On the end of a drive wheel's shaft, a stack of gear, spacer, shims and two taper roller bearings has to be held tight. Your part sits between the end screw and the last bearing.

Measured from the bearing's outer face, along the shaft:

- The bearing cone has a 35 mm bore. Its end face reaches out to about 45 mm diameter; beyond that are cage and rollers, which must not be touched.
- The shaft's end lies 0.2 mm below that face, with an M10 thread in its centre. The screw's head is 16 mm across and 10 mm high.
- The housing leaves a space of about 60 mm diameter for the first 7 mm, then of 40 mm diameter up to its end at 15 mm.

Everything turns together at up to 100 rpm, in gear oil. We build 150 a year.

The part must press on the bearing's cone and on nothing else that moves. The cone's face runs from 35 to about 45 mm, so an outside diameter of 42 mm covers most of it and stays off the cage.

The shaft ends 0.2 mm below the cone. A flat washer therefore meets the bearing first, and the screw pulls the whole stack together as long as the washer doesn't bend down onto the shaft. No step or recess is needed.

It is 6 mm thick, which leaves 1 mm to the end of the wide part of the housing's space. 4 mm would be too thin. Held only at its rim, 4 mm of S355 folds at about 12.5 kN, while an M10 screw of class 8.8 pulls with about 27 kN at its usual 50 N m. The washer would dish through the 0.2 mm and rest on the shaft, and the stack would get less than half of the pull. 6 mm folds at about 28 kN, but with the present 10 mm head on it the two would take 16 mm and hit the housing. The designer of the shaft's end screw is therefore asked for a low-head one (DIN 7984 M10 x 20, head 6 mm high), tightened to 35 N m, about 19 kN. Washer and head then take 12 of the 15 mm, and the screw still reaches nearly 14 mm into the shaft. The washer must not be fitted with the present screw. The bore is 11 mm, the normal clearance for M10, and the 16 mm head covers it.

S355 bar, turned and parted off, is the simplest route. Both outer edges have a 0.5 mm chamfer. The bore's edges are drawn sharp and must be deburred too, so that no burr can come loose in the oil. Blackening is enough inside an oil-filled case.

CAD program (FreeCAD, mm):

```python
"""Shaft washer."""

import FreeCAD as App
import Part
from FreeCAD import Vector

CLEAR = {3: 3.4, 4: 4.5, 5: 5.5, 6: 6.6, 8: 9, 10: 11, 12: 13.5, 14: 15}
LEAD_IN = 0.5
SEAL = (40, 62, 7)


def disc(diameter, z0, z1, at=(0, 0)):
    return Part.makeCylinder(diameter / 2, z1 - z0, Vector(*at, z0))


SHAFT_WASHER_T = 6  # 4 would dish onto the shaft's end; goes with a low-head screw, DIN 7984 M10


def make_shaft_washer():
    washer = disc(SEAL[0] + 2, 0, SHAFT_WASHER_T)
    rims = [e for e in washer.Edges if isinstance(e.Curve, Part.Circle)]
    washer = washer.makeChamfer(LEAD_IN, rims)
    return washer.cut(disc(CLEAR[10], 0, SHAFT_WASHER_T))


result = make_shaft_washer()
Part.show(result)
```
